In a bench syringe pump, one block on the deck must hold the barrel against 156 N and the lead screw against 215 N the other way. In mm from the barrel flange's seat (x, towards the plunger), syringe axis (y) and deck (z), it carries barrels 6.5 to 42 across, kept above z 14; two 6 mm guide rods at y ±18, z 15.5; the screw at y -30.5, z 15.5, in 8 mm bushes with 12 mm flanges either side of x -14.25, and behind the outer one a thrust bearing, a belt pulley 20.7 mm across and a lock nut, as far as x -43.5; and a 7.96 mm clamp stem at x -25.5, y 27.5, whose 16 mm wide arm presses on the barrel. A bracket's ears lie at y -44.65 and 35.65, with M4 thumbscrews at x -7, z 25.5; M4 deck screws rise at x -44.5 and -19, y ±11; all six screws turn in melted-in inserts, 5 mm across and 6 mm long; a hex key parks at the rear, x -38.2, z 4.5. Deck openings beneath must stay dry when syringes spill; yearly need 3,000.

Barrel and screw pull in opposite directions, so I take both in one moulding and the deck is spared the thrust. At 3,000 a year a mould pays for the many bosses and cross bores. PA6-GF30 is cored from below to 3 mm walls with 1° draft.

A 4.5 mm rib carries the screw's bushes. Under a bush's flange it sees 215 N / 63 mm² = 3.4 N/mm². A 13 mm opening in the end wall lets the outer bush in.

The 90° V starts at z 14 and centres every barrel without inserts. A 42 mm barrel touches it at z 28.8, so the block is 33.5 mm high. A 6.5 mm barrel's top is only at z 21.8; the clamp's slot therefore goes down to z 20, or the arm couldn't reach it.

The stem's bore is reamed to 8.03 mm over 14 mm of length. Rod sockets of 5.93 mm grip the rods. A 1 mm foam gasket under the rim keeps out spills on the deck, but by itself it would leave the deck openings three ways to get wet. The stem has 0.07 mm of play, and drips would follow it down its bore. A groove 10.7 mm across from z 17 to 19, cut after reaming, therefore holds an 8 x 1.5 mm O-ring of EPDM, set in silicone grease. The stem squeezes it by only 0.13 mm, so that the clamp still slides freely. The stem goes in from below, so I ask its designer for a lead-in on its upper shoulder, 0.2 mm deep and 0.6 mm long, that won't nick the ring.

The second way in is the 12.6 mm opening round the 6.35 mm screw in the front wall, which lets splashes in. I ask the gasket's designer for a crossbar 2 mm wide, from x -15.4 to -13.4. The rib has a seat for it, 0.7 mm deep and open to the front, which leaves 1.1 mm of plastic before the deck screws' inserts. What enters round the screw then stays in front of the deck openings: about 6.5 mL can stand there before it runs back out at z 9.2, below the bushes. The third way in, the hex key's hole at the rear, is shut only while the key is parked in it. The operating instructions must therefore have the key put back before a filled syringe is laid in.

The part in build123d (millimetres):

```python
"""Holder."""

import math
from build123d import *

REAR_Y, SCREW_Y, ROD_Y, ROD_Z = -46, -30.5, 18, 15.5
DRAFT = 1
RIB_DRAFT = 0.5
ROD_SEAT = 5.93
ROD_X = -69.5
BUSH_D = 8
INSERT_D = 5
INSERT_L = 6
BOSS_D = 9.5
HOLDER_X, HOLDER_L, HOLDER_FRONT, HOLDER_H, HOLDER_WALL = -55, 51, 37, 33.5, 3
VEE_Z = 14  # 90 degrees, for barrels 6.5 to 42 across: ISO 7886 syringes to 60 mL, and 140 mL
SLOT_W, SLOT_Z = 19.5, 20
STEM_AT, STEM_BORE, GUIDE_D, GUIDE_Z = (-25.5, 27.5), 8.03, 14, 6
GROOVE_D, GROOVE_L, GROOVE_Z = 10.7, 2, 17  # in the stem's bore, for an O-ring 8 x 1.5
RIB_X, RIB_T = -14.25, 4.5  # carries the screw's thrust, and keeps the ends of its two bushes apart
HOLDER_BOSSES = [(x, y) for x in (-44.5, -19) for y in (-11, 11)]
THUMB_X, THUMB_Z, RECESS, RECESS_L = -7, 25.5, 1.5, (24.5, 17.5)
PAD_L, PAD_DEEP = 11.3, 10.5  # round the thumbscrews' inserts
KEY_HOLE_AT, KEY_HOLE_D, GROMMET_D, GROMMET_FLANGE, GROMMET_WEB = (-38.2, 4.5), 4, 6.5, 1.2, 1
ACCESS_D = 13  # in the end wall, for the outer bush, its bearing and the lock nut's socket
GASKET_IN = 1
GASKET_SEAT = 0.7
CROSSBAR_X = -15.4  # the back of the gasket's crossbar, under the rib
EAR_H = 13
HOLDER_MID = (HOLDER_FRONT + REAR_Y) / 2
THUMB_THREAD = 8
UP = (Align.CENTER, Align.CENTER, Align.MIN)
TO_X = Rot(0, 90, 0)
TO_Y = Rot(-90, 0, 0)


def tan(degrees):
    return math.tan(math.radians(degrees))


def span(u, v, radius=0):
    """A rectangle from u[0] to u[1] and from v[0] to v[1]."""
    with BuildSketch(mode=Mode.PRIVATE) as sketch:
        with Locations((sum(u) / 2, sum(v) / 2)):
            Rectangle(u[1] - u[0], v[1] - v[0])
        if radius:
            fillet(sketch.vertices(), radius)
    return sketch.sketch


def turned(profile):
    """A round piece from its outline of (r, z)."""
    with BuildPart() as piece:
        with BuildSketch(Plane.XZ):
            Polygon(*profile, align=None)
        revolve(axis=Axis.Z)
    return piece.part


def seat(d, grip, depth):
    """A cored hole: straight where it grips, drafted beyond."""
    return turned([(0, 0), (d / 2, 0), (d / 2, grip), (d / 2 - depth * tan(DRAFT), depth), (0, depth)])


def vee(bottom, half_angle=45):
    with BuildSketch(mode=Mode.PRIVATE) as notch:
        Polygon((0, bottom), (40 * tan(half_angle), bottom + 40), (-40 * tan(half_angle), bottom + 40), align=None)
    return notch.sketch


def holder_body(inset=0):
    """The block with its V and the clamp's slot; with an inset, the room behind a wall of that thickness."""
    with BuildPart() as body:
        with BuildSketch():
            add(span((inset - HOLDER_L, -inset), (REAR_Y + inset, HOLDER_FRONT - inset)))
        extrude(amount=HOLDER_H - inset, taper=DRAFT)
        with BuildSketch(Plane.YZ):
            add(vee(VEE_Z - inset * math.sqrt(2)))
        extrude(amount=-HOLDER_L, mode=Mode.SUBTRACT)
        with BuildSketch(Plane.XZ), Locations((STEM_AT[0], SLOT_Z - inset)):
            Trapezoid(SLOT_W + 2 * inset, HOLDER_H, 90 + DRAFT, align=(Align.CENTER, Align.MIN))
        extrude(amount=-HOLDER_FRONT, mode=Mode.SUBTRACT)
        corners = [edge for edge in body.edges() if len([v for v in edge.vertices() if v.Z < 0.01]) == 1]
        fillet([*body.edges().group_by(Axis.Z)[-1], *corners], 1.2)
    return body.part


def gasket_outline():
    outer, inner = (span((inset - HOLDER_L, -inset), (REAR_Y + inset, HOLDER_FRONT - inset), 0.5) for inset in (GASKET_IN, HOLDER_WALL + 0.2))
    return outer - inner


def holder_room():
    lean, pads = HOLDER_H * tan(DRAFT), [(REAR_Y, REAR_Y + PAD_DEEP), (HOLDER_FRONT - PAD_DEEP, HOLDER_FRONT)]
    with BuildPart() as ribs:
        with BuildSketch(Plane.XY.offset(HOLDER_H)):
            with Locations((RIB_X, HOLDER_MID)):
                Rectangle(RIB_T + 2 * (HOLDER_H - ROD_Z) * tan(RIB_DRAFT), HOLDER_FRONT - REAR_Y)
            for pad in pads:
                add(span((-PAD_L - 1.8, 0), pad), mode=Mode.SUBTRACT)
            add(span((HOLDER_BOSSES[0][0], RIB_X), (HOLDER_BOSSES[0][1] - 1.3, HOLDER_BOSSES[0][1] + 1.3)))
        extrude(amount=-HOLDER_H, taper=RIB_DRAFT)
        with Locations((KEY_HOLE_AT[0], HOLDER_BOSSES[0][1])):
            Box(GROMMET_D, 3, KEY_HOLE_AT[1] + KEY_HOLE_D / 2, align=UP, mode=Mode.SUBTRACT)  # lets the hex key pass
        with Locations(*HOLDER_BOSSES):
            Cone(BOSS_D / 2, BOSS_D / 2 + lean / 2, HOLDER_H, align=UP)
            add(seat(INSERT_D, INSERT_L, HOLDER_H), mode=Mode.SUBTRACT)
        with Locations((*STEM_AT, GUIDE_Z)):
            Cone(GUIDE_D / 2, GUIDE_D / 2 + lean, HOLDER_H, align=UP)
        with BuildSketch(Plane.XY.offset(HOLDER_H)):
            add([span((-PAD_L, 0), pad) for pad in pads])
        extrude(amount=THUMB_Z - BOSS_D / 2 + 0.5 - HOLDER_H, taper=RIB_DRAFT)
    with BuildPart() as room:
        add(holder_body(HOLDER_WALL) - ribs.part)
        extrude(gasket_outline(), GASKET_SEAT)
        extrude(span((CROSSBAR_X, RIB_X + RIB_T / 2), (REAR_Y + HOLDER_WALL, HOLDER_FRONT - HOLDER_WALL)), GASKET_SEAT)  # the crossbar's seat, open to the front
        with Locations((KEY_HOLE_AT[0], REAR_Y + GROMMET_FLANGE + GROMMET_WEB)):
            Box(GROMMET_D + 0.5, 2, KEY_HOLE_AT[1] + GROMMET_D / 2 + 0.3, align=(Align.CENTER, Align.MIN, Align.MIN))
    return room.part


def holder_bores():
    """Rod sockets, the bushes' seat and the way to it."""
    with BuildPart() as bores:
        with Locations(*[Pos(ROD_X - HOLDER_X, y, ROD_Z) * TO_X for y in (-ROD_Y, ROD_Y)]):
            Cylinder(ROD_SEAT / 2, 2 - RIB_X, align=UP)
        with Locations(Pos(RIB_X - RIB_T / 2 - 0.2, SCREW_Y, ROD_Z) * TO_X):
            Cylinder(BUSH_D / 2, 4.2 - RIB_X, align=UP)
        with Locations(Pos(-HOLDER_WALL - 1, SCREW_Y, ROD_Z) * TO_X):
            Cylinder(6.3, HOLDER_WALL + 3, align=UP)
    return bores.part


def holder_recess(front):
    """The seat of a bracket's ear with its insert's hole; at the rear, also the seat of the hex key's grommet."""
    y, way = (HOLDER_FRONT, -1) if front else (REAR_Y, 1)
    with BuildPart() as recess:
        with BuildSketch(Plane.XZ.offset(-y - way * RECESS)):
            add(span((-RECESS_L[front], 8), (THUMB_Z - EAR_H / 2 - 0.5, HOLDER_H + 8), EAR_H / 2))
        extrude(amount=way * (RECESS + 2))
        with Locations(Pos(THUMB_X, y + way * RECESS, THUMB_Z) * Rot(-90 * way, 0, 0)):
            Cylinder(INSERT_D / 2, THUMB_THREAD - 0.5, align=UP)
        if not front:
            with Locations(Pos(KEY_HOLE_AT[0], y, KEY_HOLE_AT[1]) * TO_Y):
                Cylinder(GROMMET_D / 2 + 0.1, 2 * GROMMET_FLANGE)
                Cylinder(KEY_HOLE_D / 2, GROMMET_FLANGE + GROMMET_WEB, align=UP)
    return recess.part


def holder_access():
    with BuildPart() as access, Locations(Pos(-HOLDER_L, SCREW_Y, ROD_Z) * TO_X):
        Cylinder(ACCESS_D / 2, HOLDER_WALL + 1, align=UP)
        Cylinder(ACCESS_D / 2 + 2, 1)  # a square seat for the head of the plug that shuts the opening
    return access.part


with BuildPart() as holder:
    add(holder_body())
    add([holder_room(), holder_bores(), holder_access(), holder_recess(False), holder_recess(True)], mode=Mode.SUBTRACT)
    with Locations(STEM_AT):
        Hole(STEM_BORE / 2, HOLDER_H)
    with Locations((*STEM_AT, GROOVE_Z)):
        Cylinder(GROOVE_D / 2, GROOVE_L, align=UP, mode=Mode.SUBTRACT)  # cut after reaming

result = holder.part
```
